Inside a robot's wrist, a shaft takes torque from a mitre gear and carries it sideways to a spur gear. Please design that shaft.

Distances run along its axis from the point where the mitre gears' axes cross. The mitre gear's hub sits from 48 to 69 mm, a 2 mm shim follows, and 6004 bearings (20 × 42 × 12) stand at 71 to 83 and 226 to 238. The spur gear takes 238 to 266. Both gears have 19.97 mm bores with 6 mm keyways. Between the bearings there is a 36 mm bore around you.

Torque is 32 N m lasting and 79 N m at peak, both ways, at 2,570 rpm. The mitre teeth push sideways with 1.8 kN at 43 mm and along the axis with 0.5 kN, the spur teeth with 2.0 kN at 255 mm. It runs in oil. Quantity: 150 a year.

The worst section is at the mitre gear's bearing. The tooth force overhangs its middle by 34 mm, which makes 61 N m, or about 78 MPa in a 20 mm shaft. The peak torque adds 50 MPa of shear, and more at a keyseat. 42CrMo4 bears that reversing load without hardening.

Both ends are 20.01 mm, ground, which suits the bearings and gives the gears a 0.04 mm press fit. The middle is 25 mm across and exactly 143 mm long, so its shoulders meet the inner faces of both bearings. It clears the 36 mm bore by 5.5 mm all round.

The shaft is turned from bright bar, 218 mm long. Each end has an 18 mm keyseat, 3.5 mm deep, which lies wholly under its gear and stays clear of the bearing.

CAD program (CadQuery, mm):

```python
"""Far cross shaft. It runs along +z from its end at the mitre gear: z = 0 lies 48 mm from the point where the mitre gears' axes cross."""

import cadquery as cq

BEARING_FIT = 0.01  # k5
width, sunk, usual = 6, 3.5, 18  # DIN 6885
FAR_CROSS_SHAFT = ((20 + BEARING_FIT, 35), (25, 143), (20 + BEARING_FIT, 40))  # diameter, length
chamfer = 0.5

(d0, length0), (d1, length1), (d2, length2) = FAR_CROSS_SHAFT
length = length0 + length1 + length2

casting = (
    cq.Workplane("XY")
    .circle(d0 / 2).extrude(length0)
    .faces(">Z").workplane().circle(d1 / 2).extrude(length1)
    .faces(">Z").workplane().circle(d2 / 2).extrude(length2)
    .faces("<Z or >Z").edges().chamfer(chamfer)
    .edges(cq.selectors.RadiusNthSelector(-1)).chamfer(chamfer)
)

# The seats of the keys, toward +x
keyseats = (
    cq.Workplane("YZ", origin=(20 / 2 - sunk, 0, 0))
    .pushPoints([(0, 11), (0, length - 13)])
    .slot2D(usual, width, 90)
    .extrude(sunk + 1)
)

result = casting.cut(keyseats)
```
